This shaft end carries the driven side of a mulcher's rotor and takes in its power. All lengths run outward from the flat seat on the rotor's end, which has a 104 mm recess, a 50.02 mm bore 19 mm deep and four M10 threads on a 76 mm circle; a flange bearing of 50 mm bore sits from 31 to 82.6 mm, and beyond it a belt pulley, 60 mm wide with a 40 mm bore and a 12 × 8 × 45 key, must stand 2 mm clear of the bearing's ring. The drive gives 145 Nm at most at 2,550 rpm, and a tooth that hits stone can load the bearing with 20 kN. One goes into each of 150 rotors a year.

Shock and a keyway call for a tough steel, so the stub is turned from 42CrMo4. The keyway is milled afterwards.

A 50 mm spigot centres it in the rotor, and a flange 100 mm in diameter and 15 mm thick takes the four M10 bolts. The journal is 50.024 mm, a light press in the bearing. Its root has a 2 mm fillet; there a 20 kN blow, 35 mm from the bearing's middle, bends it with 57 MPa.

At 84.6 mm the shaft steps down to 40 mm. The pulley is drawn against that shoulder and so keeps its 2 mm from the bearing. The shaft ends at 144 mm, 0.6 mm inside the pulley's face, so a washer under an M12 bolt clamps the pulley and not the shaft.

The part in build123d (millimetres):

```python
"""Drive stub."""

import math
from build123d import *

Z = Vector(0, 0, 1)
PITCH = {3: 0.5, 4: 0.7, 5: 0.8, 6: 1, 8: 1.25, 10: 1.5, 12: 1.75, 14: 2, 16: 2, 20: 2.5}
CLEAR = {3: 3.4, 4: 4.5, 5: 5.5, 6: 6.6, 8: 9, 10: 11, 12: 13.5, 14: 15.5, 16: 17.5, 20: 22}
JOURNAL_PRESS = 0.012
LEAD = 1
MULCHER_X, MULCHER_T = 625, 15
DRUM_X = 612
DRUM_PILOT = 50
STUB_D, STUB_FLANGE, STUB_CIRCLE, STUB_ENDS, PULLEY_SEAT = 50, (100, 15), 76, (756, 700), 40
UCF = dict(side=143, bolts=111, flange=18, hub=112, height=40, ring=62.5, ring_z=(3, 54.6))  # UCF210
PULLEY_X = MULCHER_X + MULCHER_T + UCF["ring_z"][1] + 2
KEYS = {40: (12, 8, 5), 30: (8, 7, 4)}  # width, height, depth in the shaft


def outline(points, holes=(), cutouts=()):
    """A sketch: corners (u, v) or (u, v, radius), less round holes (u, v, d) and further outlines."""
    with BuildSketch() as sketch:
        add(rounded(points))
        if holes or cutouts:
            add([Face(Wire.make_circle(d / 2, Plane((u, v, 0)))) for u, v, d in holes] + [rounded(c) for c in cutouts], mode=Mode.SUBTRACT)
    return sketch.sketch


def turns(points, closed):
    """Each corner of a line of (place, radius) as the start, middle and end of its arc."""
    arcs = []
    for k, (p, r) in enumerate(points):
        if not r or not closed and k in (0, len(points) - 1):
            arcs.append((p, None, p))
            continue
        a, b = (points[k - 1][0] - p).normalized(), (points[(k + 1) % len(points)][0] - p).normalized()
        half = math.radians(a.get_angle(b)) / 2
        arcs.append((p + a * (r / math.tan(half)), p + (a + b).normalized() * (r / math.sin(half) - r), p + b * (r / math.tan(half))))
    return arcs


def line_of(points, closed):
    arcs, edges = turns(points, closed), []
    for k, (start, middle, end) in enumerate(arcs):
        if middle is not None:
            edges.append(Edge.make_three_point_arc(start, middle, end))
        if (closed or k < len(arcs) - 1) and (arcs[(k + 1) % len(arcs)][0] - end).length > 1e-4:
            edges.append(Edge.make_line(end, arcs[(k + 1) % len(arcs)][0]))
    return Wire(edges)


def rounded(points):
    if sum(a[0] * b[1] - a[1] * b[0] for a, b in zip(points, [*points[1:], points[0]])) < 0:
        points = points[::-1]
    return Face(line_of([(Vector(p[0], p[1]), p[2] if len(p) > 2 else 0) for p in points], True))


def slot(a, b, w):
    """A slot with round ends, between the centres a and b."""
    along = (Vector(*b) - Vector(*a)).normalized() * (w / 2)
    across = Vector(-along.Y, along.X)
    return [(p.X, p.Y, w / 2) for p in (Vector(*a) - along - across, Vector(*b) + along - across, Vector(*b) + along + across, Vector(*a) - along + across)]


def ring(centre, circle, count, start=0):
    return [(centre[0] + circle / 2 * math.cos(a), centre[1] + circle / 2 * math.sin(a)) for a in (math.radians(start + 360 * k / count) for k in range(count))]


def plate(points, t, holes=(), cutouts=(), on=Plane.XY, mode=Mode.ADD):
    extrude(on * outline(points, holes, cutouts), amount=t, dir=on.z_dir, mode=mode)


def prism(axis, points, a, b, holes=(), cutouts=(), mode=Mode.ADD):
    """An outline, seen along the axis "x", "y" or "z", extruded from a to b on it."""
    on = {"x": Plane.YZ.offset(min(a, b)), "y": Plane.XZ.offset(-max(a, b)), "z": Plane.XY.offset(min(a, b))}[axis]
    plate(points, abs(b - a), holes, cutouts, on, mode)


def cut(axis, places, d, a, b):
    """Holes along an axis, from a to b."""
    spot = {"x": lambda p, w: (w, *p), "y": lambda p, w: (p[0], w, p[1]), "z": lambda p, w: (*p, w)}[axis]
    add([Solid.make_cylinder(d / 2, abs(b - a), Plane(spot(p, a), z_dir=Vector(spot(p, b)) - Vector(spot(p, a)))) for p in places], mode=Mode.SUBTRACT)


def tap(holes):
    """Blind threads (mouth, way in, size, depth), each with its core hole and drill point."""
    for mouth, way, d, depth in holes:
        core, deep = (d - PITCH[d]) / 2, depth + 3 * PITCH[d]
        section = rounded([(0, 0), (d / 2, 0), (d / 2, depth), (core, depth), (core, deep), (0, deep + 0.6 * core)])
        add(at(mouth, way) * Solid.revolve(Plane.XZ * section, 360, Axis.Z), mode=Mode.SUBTRACT)


def at(point, way=Z, across=None):
    """The place with its origin at the point and its z along the way."""
    return Plane(Vector(point), x_dir=across, z_dir=way).location


def lathe(profile, mode=Mode.ADD):
    """Revolves corners (radius, z) about z."""
    revolve(Plane.XZ * outline(profile), Axis.Z, mode=mode)


STUB_RING = ring((0, 0), STUB_CIRCLE, 4, 45)
KEY_L, KEY_AT = 45, PULLEY_X + 28 - DRUM_X


def rotor_stub(end, beyond=0, threads=()):
    """Tight in its bearing; beyond: the diameter of a pulley's seat, with a shoulder that the pulley is drawn against."""
    (flange_d, flange_t), pilot, length = STUB_FLANGE, DRUM_PILOT / 2, end - DRUM_X
    seat, r, shoulder = (STUB_D + 2 * JOURNAL_PRESS) / 2, beyond / 2, PULLEY_X - DRUM_X
    outer = [(seat, shoulder - LEAD), (seat - LEAD, shoulder), (r, shoulder, LEAD)] if beyond else []
    r = r or seat
    with BuildPart() as stub:
        lathe([(0, -12), (pilot - LEAD, -12), (pilot, LEAD - 12), (pilot, 0), (flange_d / 2, 0), (flange_d / 2, flange_t), (seat, flange_t, 2), *outer, (r, length - LEAD), (r - LEAD, length), (0, length)])
        cut("z", STUB_RING, CLEAR[10], 0, flange_t)
        tap(threads)
    return stub.part


def key_body(shaft, top, middle, mode=Mode.ADD):
    """A parallel key, DIN 6885 A, from the floor of its seat out to that radius."""
    wide, _, sunk = KEYS[shaft]
    prism("x", slot((0, middle - (KEY_L - wide) / 2), (0, middle + (KEY_L - wide) / 2), wide), shaft / 2 - sunk, top, mode=mode)


with BuildPart() as stub:
    add(rotor_stub(STUB_ENDS[0], PULLEY_SEAT + JOURNAL_PRESS, [(Z * (STUB_ENDS[0] - DRUM_X), -Z, 12, 24)]))
    key_body(PULLEY_SEAT, PULLEY_SEAT, KEY_AT, Mode.SUBTRACT)

result = stub.part
```
